The front of a small cleaning robot rolls on this one piece, in a fork that swivels.

- Axle: fixed 2 mm steel pin, its centre 9 mm above the floor.
- Fork cheeks 12.6 mm apart at the pin.
- Above the pin, the nearest part of the fork lies 9.6 mm from the pin's axis at mid-width, and 8.7 mm beside the cheeks.
- Load up to 21 N; rolling speed 0.3 m/s.
- The fork often turns on the spot on hard floors, and the roller mustn't scrub or mark them.
- Runs dry, among dust and hair, for the robot's life.
- 50,000 a year.

Running dry on a steel pin points to acetal, moulded with its bore. The 2.2 mm bore is 12 mm long, so 21 N makes only 21 / (2 × 12) = 0.9 MPa.

The pin's height fixes the radius at 9 mm. The tread is crowned and falls to 7.5 mm at its ends; on a hard floor it touches near the middle only, so it scrubs little when the fork swivels.

Both sides are hollowed to a 2 mm web between rim and hub, since a solid roller would sink and lose its roundness. The 5.2 mm hub stands 0.6 mm proud of the rim at each end. Only the hub can rub on the cheeks, at a small radius, and the gate can leave its mark on the side of the rim without touching anything.

CAD program (FreeCAD, mm):

```python
"""Caster roller. Origin on the pin's axis at mid-width; z runs along the pin, which lies level in the robot."""

import math

import FreeCAD as App
import Part
from FreeCAD import Vector

WALL = 2
DRAFT = 0.7
GATE_ROOM = 0.6  # for the vestige of a gate
PIN_D = 2  # steel pin that the roller turns on
PLAY = 0.2
ROLLER_R = 9
ROLLER_W = 12
ROLLER_CROWN, ROLLER_RIM, ROLLER_HUB_D = 1.5, 1.3, 5.2
TREAD_W = ROLLER_W - 2 * GATE_ROOM  # only the hub touches the fork's cheeks

half, edge, bore = TREAD_W / 2, ROLLER_R - ROLLER_CROWN, (PIN_D + PLAY) / 2
rim, hub = edge - ROLLER_RIM, ROLLER_HUB_D / 2
taper = (half - WALL / 2) * math.tan(math.radians(DRAFT))

# half of the section, from the tread's edge over the pocket and the hub to the bore
upper = [
    Vector(edge, 0, half),
    Vector(rim, 0, half),
    Vector(rim - taper, 0, WALL / 2),
    Vector(hub + taper, 0, WALL / 2),
    Vector(hub, 0, half),
    Vector(hub, 0, ROLLER_W / 2),
    Vector(bore, 0, ROLLER_W / 2),
]
lower = [Vector(p.x, 0, -p.z) for p in reversed(upper)]

tread = Part.Arc(lower[-1], Vector(ROLLER_R, 0, 0), upper[0]).toShape()
outline = Part.Wire([tread] + Part.makePolygon(upper + lower).Edges)
roller = Part.Face(outline).revolve(Vector(0, 0, 0), Vector(0, 0, 1), 360)

result = roller
Part.show(result)
```
